Each side post of a bench press is a front and a rear upright, and this one serves the right front and left rear corners, 8,000 a year, in damp garages. With heights from the bench, its outward face takes these on a line 20 mm in from the post's side: an M10 spreader bolt at 35 mm, a hand-fitted 14 mm bed pin at 98 or 160 mm, an M10 crossbeam bolt at 260 mm, and at 316 mm an M12 bolt for a strap outside and a crossbeam inside; its side takes an M10 foot bolt at 14 mm, 27 mm from the outward face, and its end stands on the foot's 3 mm sole, against a 3.5 mm root radius. At worst the pin pulls down and the strap up with 16.5 kN, and the upright may reach 54 mm in from the side and 41 mm from the outward face.

The faces to be bolted stand at right angles, so stock angle serves both: 40 x 40 x 4 mm, sawn to 332 mm and drilled in a jig.

Bearing under the M12 bolt decides wall and steel: 16,500 N / (12 x 4 mm) = 344 MPa, just under the yield of S355. A 3 mm wall would see 458 MPa. Beside a 15 mm pin hole, the drilled leg alone would carry 16,500 / (25 x 4) = 165 MPa.

The strap pulls towards the top end, so 19 mm is left above that bolt's centre. The two shear planes then see 16,500 / (2 x 12.5 x 4) = 165 MPa.

The pin holes are 15 mm, so that a 14 mm pin slides in by hand; bolt holes are 11 and 13 mm. At the bottom of the side face a 2.5 mm chamfer removes most of the corner that would ride up on the foot's root radius. That is not enough: the radius runs 3.5 mm up the foot's leg, so once the foot bolt draws the side flat against that leg, the end is held 3.5 - 2.5 = 1 mm off the sole. The chamfer must grow to 3.5 mm, which still leaves 11 - 5.5 - 3.5 = 2 mm of the side face below the foot bolt's hole. The angle is powder coated.

The part in OpenSCAD (millimetres):

```openscad
// Right upright. The left one's mirror image, with the row of holes in its other leg.
// z = 0 is its lower end, which stands on the foot's sole, 3 mm above the bench.

$fn = 96;

clear_10 = 11;
clear_12 = 13;
foot_t = 3;
foot_bolt_y = 14;
foot_bolt_z = 14;
root_chamfer = 2.5;
post_len = 332;
post_leg = 40;
post_t = 4;
post_y = 41;
upper_z = 316;
lower_z = 260;
pin_z = 98;
pin_pitch = 62;
spreader_z = 35;
pin_hole = 15;
eps = 0.01;

// [height above the bench, diameter]
upright_holes = [
    [upper_z, clear_12],
    [lower_z, clear_10],
    [pin_z + pin_pitch, pin_hole],
    [pin_z, pin_hole],
    [spreader_z, clear_10]
];

// Stock angle with its heel on the z axis.
module angle_bar(leg, wall, length) {
    linear_extrude(length)
        polygon([[0, 0], [leg, 0], [leg, wall], [wall, wall], [wall, leg], [0, leg]]);
}

// Through hole along z, centred on the origin.
module cross_hole(d) {
    cylinder(d = d, h = 200, center = true);
}

module left_upright() {
    difference() {
        angle_bar(post_leg, post_t, post_len);

        // Chamfer along the foot of the side leg
        translate([0, post_leg + eps, 0])
            rotate([90, 0, 0])
                linear_extrude(post_leg + 2 * eps)
                    polygon([[-eps, -eps], [root_chamfer + eps, -eps], [-eps, root_chamfer + eps]]);

        for (hole = upright_holes)
            translate([post_leg / 2, 0, hole[0] - foot_t])
                rotate([90, 0, 0])
                    cross_hole(hole[1]);

        // Foot bolt
        translate([0, post_y - foot_bolt_y, foot_bolt_z - foot_t])
            rotate([90, 0, 90])
                cross_hole(clear_10);
    }
}

mirror([1, -1, 0])
    left_upright();
```
